Needed: a holder for the video antenna at the tail of a small racing quadcopter, 10,000 a year. The antenna sticks out and often hits the ground when the craft tumbles, and it must survive.

Datum: x from the craft's centre toward the tail, heights from the ground.

- Fixed points: two upright hexagon standoffs, 4 mm across flats with corners fore and aft, at x = 39.2, y = ±9. They are free up to the roof's underside at 22.1 mm.
- Antenna: 4.8 mm across, 0.8 g, to lean back at 61° from horizontal, clear of the roof, which ends at x = 41.5.
- Its thin lead ends in a 2.6 mm plug, which must thread down through the holder.
- Battery leads rise in front of x = 42, within 3.5 mm of the centreline.
- Propeller discs of 38.1 mm radius are centred at x = 50.2, y = ±50.2.
- Some owners add two whip aerials, up to 1.5 mm thick.

The holder should bend and spring back, so it is TPU. At 10,000 a year I mould it rather than print it.

Two collars, 5 mm high, push over the standoffs. Their hexagon holes are 3.8 mm across flats, so the rubbery wall grips with 0.1 mm on each face and needs no screw. A bridge joins them and stays behind x = 42.9 near the centreline, which leaves the battery leads their gap.

The antenna sits in a slanted boss 7.8 mm across, in a socket 4.6 mm wide and 3.2 mm deep, again 0.1 mm tight on the radius. A slanted hole would normally need a slide in the mould. Here an upright window opens the socket from below, and the socket has a short flat on each side. Two straight cores, one from above and one from below, can then form it between them. The same window lets the plug through.

Two small horns on the bridge have 1.4 mm holes right through, which grip a 1.5 mm whip aerial; a thinner one needs heat-shrink to fill the hole. A blind 1.6 mm hole, 1.4 mm deep, would be 0.1 mm loose and couldn't hold it, and an aerial that drops out can reach the propellers. Each horn overlaps the bridge's edge by only 0.7 mm, so it runs the full 5 mm up from the bridge's underside and is joined to it over the bridge's whole height of 4 mm. Collars, bridge and horns have 1° of draft.

The part in FreeCAD (millimetres):

```python
"""Antenna mount. Collars on the rear standoffs, a bridge with two horns for whip aerials, and the slanted boss of the video antenna."""

import math
import FreeCAD as App
import Part
from FreeCAD import Vector

SIDES = (-1, 1)
HEAD_H = 1.6
HEX_AF = 4
PLATE_T, ARM_T = 1.5, 2.5
STANDOFF_L = 15
CLAMP_Z = HEAD_H
ARM_Z = CLAMP_Z + PLATE_T
BOTTOM_Z = ARM_Z + ARM_T
FLOOR_Z = BOTTOM_Z + PLATE_T
TOP_Z = FLOOR_Z + STANDOFF_L
REAR_POST_X, POST_Y = 39.2, 9
POSTS = [(REAR_POST_X, s * POST_Y) for s in SIDES]
MOUNT_H, MOUNT_COLLAR_D, MOUNT_DRAFT, MOUNT_GRIP = 5, 6.1, 1, 0.1
MOUNT_Z = TOP_Z - MOUNT_H
BRIDGE_X, BRIDGE_L, BRIDGE_H = 44.6, 3.4, 4
HORN_AT, HORN_D, HORN_H, HORN_HOLE = (44.6, 7.8), 4.2, MOUNT_H, 1.4  # the holes grip whip aerials of 1.5
BOSS_TOP, BOSS_D, BOSS_DEPTH, SOCKET_FLAT, ANTENNA_RISE = Vector(52.3, 0, 22), 7.8, 3.2, 2, 61
ANTENNA_D = 4.8


def polar(r, angle):
    """The point r along a direction."""
    return r * math.cos(math.radians(angle)), r * math.sin(math.radians(angle))


def symmetric(half):
    """All corners of an outline, at the mount's underside, from those on its +y side."""
    return [Vector(x, y, MOUNT_Z) for x, y in half + [(x, -y) for x, y in reversed(half)]]


def tapered(corners, height):
    """A prism on counterclockwise corners whose sides lean in by the draft, with a cone at each inner corner."""
    inset, up = lean * height, Vector(0, 0, height)
    following = corners[1:] + corners[:1]
    normals = []
    for a, b in zip(corners, following):
        along = (b - a).normalize()
        normals.append(Vector(-along.y, along.x, 0))
    faces = [Part.Face(Part.makePolygon(corners + corners[:1]))]
    tops, arcs = [], []
    for i, corner in enumerate(corners):
        before, after = normals[i - 1], normals[i]
        if before.cross(after).z > 0:
            top = corner + up + (before + after) * (inset / (1 + before.dot(after)))
            tops.append((top, top))
            arcs.append([])
        else:
            start, end = corner + up + before * inset, corner + up + after * inset
            middle = corner + up + (before + after).normalize() * inset
            tops.append((start, end))
            arcs.append([Part.Arc(start, middle, end).toShape()])
            turn = math.degrees(before.getAngle(after))
            faces.append(Part.makeLine(corner, end).revolve(corner, Vector(0, 0, 1), turn))
    rim = []
    for i, (a, b) in enumerate(zip(corners, following)):
        top_a, top_b = tops[i][1], tops[(i + 1) % len(tops)][0]
        faces.append(Part.Face(Part.makePolygon([a, b, top_b, top_a, a])))
        rim += arcs[i] + [Part.makeLine(top_a, top_b)]
    faces.append(Part.Face(Part.Wire(rim)))
    shell = Part.makeShell(faces)
    shell.sewShape()
    solid = Part.Solid(shell)
    if solid.Volume < 0:
        solid.reverse()
    return solid


def antenna_plane(depth=0):
    """On the mouth of the mount's boss, or at a depth in it, with z along the antenna."""
    x_dir = Vector(0, 1, 0)
    return App.Placement(BOSS_TOP - antenna_dir * depth, App.Rotation(x_dir, antenna_dir.cross(x_dir), antenna_dir, "ZXY"))


def antenna_socket():
    """The socket with a short flat on each side, and the upright window under it that passes the U.FL plug. With them two straight cores, one from above and one from below, form the slanted socket"""
    r, flat = ANTENNA_D / 2 - MOUNT_GRIP, SOCKET_FLAT / 2
    x = math.sqrt(r ** 2 - flat ** 2)
    left, right = Vector(-r, -flat, 0), Vector(r, -flat, 0)
    upper = [
        Part.makeLine(right, Vector(r, flat, 0)),
        Part.makeLine(Vector(r, flat, 0), Vector(x, flat, 0)),
        Part.Arc(Vector(x, flat, 0), Vector(0, r, 0), Vector(-x, flat, 0)).toShape(),
        Part.makeLine(Vector(-x, flat, 0), Vector(-r, flat, 0)),
        Part.makeLine(Vector(-r, flat, 0), left),
    ]
    lower = [
        Part.makeLine(left, Vector(-x, -flat, 0)),
        Part.Arc(Vector(-x, -flat, 0), Vector(0, -r, 0), Vector(x, -flat, 0)).toShape(),
        Part.makeLine(Vector(x, -flat, 0), right),
    ]
    section = Part.Face(Part.Wire(upper + lower))
    window = Part.Face(Part.Wire(upper + [Part.makeLine(left, right)]))
    section.Placement = window.Placement = antenna_plane(BOSS_DEPTH)
    return [section.extrude(antenna_dir * BOSS_DEPTH), window.extrude(Vector(0, 0, -MOUNT_H))]


lean, (horn_x, horn_y) = math.tan(math.radians(MOUNT_DRAFT)), HORN_AT
horns = [(horn_x, s * horn_y) for s in SIDES]
rise_x, rise_z = polar(1, ANTENNA_RISE)
antenna_dir = Vector(rise_x, 0, rise_z)

boss = Part.makeCylinder(BOSS_D / 2, 12, BOSS_TOP - antenna_dir * 12, antenna_dir)
boss = boss.cut(Part.makeBox(40, 40, 20, Vector(30, -20, MOUNT_Z - 20)))
bridge = tapered(symmetric([(BRIDGE_X + BRIDGE_L, 2.4), (BRIDGE_X + 1, 4), (REAR_POST_X + 2.2, POST_Y + 1), (REAR_POST_X + 1, POST_Y - 2.2), (BRIDGE_X - BRIDGE_L / 2, 3.6)]), BRIDGE_H)
collars = [Part.makeCone(MOUNT_COLLAR_D / 2, MOUNT_COLLAR_D / 2 - lean * MOUNT_H, MOUNT_H, Vector(x, y, MOUNT_Z)) for x, y in POSTS]
horn_cones = [Part.makeCone(HORN_D / 2, HORN_D / 2 - lean * HORN_H, HORN_H, Vector(x, y, TOP_Z - HORN_H)) for x, y in horns]
part = boss.fuse([bridge] + collars + horn_cones).removeSplitter()

holes = []
hex_r = (HEX_AF / 2 - MOUNT_GRIP) / math.cos(math.radians(30))
for x, y in POSTS:
    corners = [Vector(x, y, MOUNT_Z) + Vector(*polar(hex_r, 60 * i), 0) for i in range(6)]
    holes.append(Part.Face(Part.makePolygon(corners + corners[:1])).extrude(Vector(0, 0, MOUNT_H)))
for x, y in horns:
    holes.append(Part.makeCylinder(HORN_HOLE / 2, HORN_H, Vector(x, y, TOP_Z - HORN_H)))
part = part.cut(holes)
for core in antenna_socket():
    part = part.cut(core)

result = part.removeSplitter()
Part.show(result)
```
